Closes and braces the rear of a two-seat cab; 100 a year.

- Datum: vehicle centre line, and heights above the ground.
- Frame to weld to: 50 mm square posts centred at ±610, a 50 mm square roof bow with its top at 1,858, and a sill angle at 640 with a 50 mm leg.
- Rear window: glass 1,040 x 510, bonded on from outside, from 1,240 to 1,750 high; it needs 20 of lap all round.
- Work lamp: pushes into a 40 mm hole on the centre line, below the roof bow.
- The body behind stands 4 mm off the wall, up to 1,170 high.
- Rain from outside; it must not leak.

With only 4 mm behind it, the wall can't have outward ribs or folds, so it is a flat sheet. DC01 2 mm thick welds to the tube frame and braces it against racking. The blank is 1,270 x 1,216, cut by laser with both openings in one go.

The window opening is 1,000 x 470, which gives the glass its 20 mm of lap for adhesive. Its corners have a radius of 60, so that no crack starts there and the bead can run round without a break.

The lamp's hole is centred at 1,780. Its edge is 10 above the glass and 8 under the roof bow. The large field under the window has no stiffening and may drum, which a test drive must show; a damping pad inside would cure it.

The model, in CadQuery:

```python
"""Back wall."""

import cadquery as cq

SILL = 640
CAB_HALF = 635
ROOF = 1858
SKIN_T = 2
REAR_WINDOW = (500, 1260, 1730)

WORK_LAMP_AT = (0, 1780)

half, low, high = REAR_WINDOW

window = (
    cq.Workplane("XY", origin=(0, (low + high) / 2, -SKIN_T))
    .rect(2 * half, high - low)
    .extrude(SKIN_T)
    .edges("|Z")
    .fillet(60)
)

work_lamp_hole = (
    cq.Workplane("XY", origin=(0, 0, -SKIN_T))
    .center(*WORK_LAMP_AT)
    .circle(40 / 2)
    .extrude(SKIN_T)
)

result = (
    cq.Workplane("XY", origin=(0, (SILL + 2 + ROOF) / 2, -SKIN_T))
    .rect(2 * CAB_HALF, ROOF - SILL - 2)
    .extrude(SKIN_T)
    .cut(window)
    .cut(work_lamp_hole)
)
```
